At the rear of a floor robot, this panel fills a notch in the shell and frames the charging jack and the main switch. The notch starts at the shell's lower edge, is 34.4 mm wide there and 33.7 mm at its top, 18.2 mm up, in a 2 mm wall that leans in by 1°: its outside radius is 135 mm at the lower edge and 134.7 mm at the notch's top. The chassis closes the notch from below. From the notch's centreline and lower edge, with x to the left as seen from outside, the jack's axis is at x -8, 10.6 mm up, and a 3 x 3 mm switch knob is centred on x 7.5, 7.4 mm up, with 2.2 mm of sideways travel; both units have flat faces 130.5 mm from the robot's centre, the jack's 9 mm wide and 11 mm high, the switch's 12.7 mm wide and 6.6 mm high, both from 4.1 mm up, and the adapter's 5.5 mm plug, with a grip up to 10 mm thick, must go fully home. A plug that misses may push on the panel with 20 N. Yearly need: 100,000.

Jack and switch stand about 4 mm behind the shell's surface, so the plug's grip has to enter the panel. The jack's hole is therefore 11 mm wide. The switch opening is 6 x 4 mm, which leaves 0.4 mm beyond the knob at each end of its travel.

I mould the panel in ABS to match the shell. Its front leans in by 1° like the shell, from a radius of 134.7 mm at the foot to 134.4 mm at the top, 0.3 mm below the shell's surface. An upright front would be flush with the shell at the top, where any error can leave a raised edge. The front of the flange leans in too, from 132.9 mm at the foot to 132.55 mm at the flange's top. If it stood upright at 132.55 mm, it would have 0.45 mm of play behind the shell at the foot, and the panel could come out there until it stood 0.15 mm proud. Now the play is 0.1 mm all the way up, and the front stays at least 0.2 mm below the shell's surface. The sides lean in toward the top like the notch.

No screws are needed. A flange 1.55 mm thick at the foot and 1.2 mm at the top reaches at least 1.8 mm behind the shell at both sides and the top, so the panel cannot come out. A push inward soon ends on the flat faces of jack and switch, which lie close behind it.

The mould parts at the flange, and the gate sits there too, out of sight.

The part in CadQuery (millimetres):

```python
"""Socket panel. Frames the charging jack and the main switch. Its face looks along +y; the origin lies on the robot's upright axis, 17 mm below the notch's lower edge."""

import cadquery as cq

WALL = 2
DRAFT = 1.0
RADIUS, HEIGHT = 135, 75
TOP_R = 124.5
SEAM = 17
BOARD_THICK = 1.6
PANEL = (17, 35)
PANEL_BOARD_Z = 19.5
JACK_X = -8
SLIDER_X = 7.5

DEPTH = RADIUS + 1 - TOP_R


def along_y():
    return cq.Workplane("ZX", origin=(0, TOP_R, 0))  # sketches in (z, x)


def drafted_disc(radius):
    """A disc from the seam upwards, narrower towards the top by the draft angle."""
    return cq.Workplane("XY", origin=(0, 0, SEAM)).circle(radius).extrude(HEIGHT - SEAM, taper=DRAFT)


half, top = PANEL
board, inner = PANEL_BOARD_Z + BOARD_THICK, RADIUS - WALL - 0.1

# The fronts of panel and flange lean in like the shell; the back stays upright, close to jack and switch
panel = (
    along_y()
    .polyline([(SEAM, -half), (top, -half + 0.3), (top, half - 0.3), (SEAM, half)])
    .close()
    .extrude(DEPTH)
    .intersect(drafted_disc(RADIUS - 0.3))
)
flange = (
    along_y()
    .center((SEAM + top + 2) / 2, 0)
    .rect(top + 2 - SEAM, 2 * (half + 2))
    .extrude(DEPTH)
    .intersect(drafted_disc(inner))
)
back = cq.Workplane("XY").circle(inner - 1.55).extrude(HEIGHT)

jack = along_y().center(board + 6.5, JACK_X).circle(11 / 2).extrude(DEPTH)
slider = (
    along_y()
    .center(board + 3.3, SLIDER_X)
    .rect(4, 6)
    .extrude(DEPTH)
    .edges("|Y")
    .fillet(0.5)
)

result = panel.union(flange).cut(back).cut(jack).cut(slider)
```
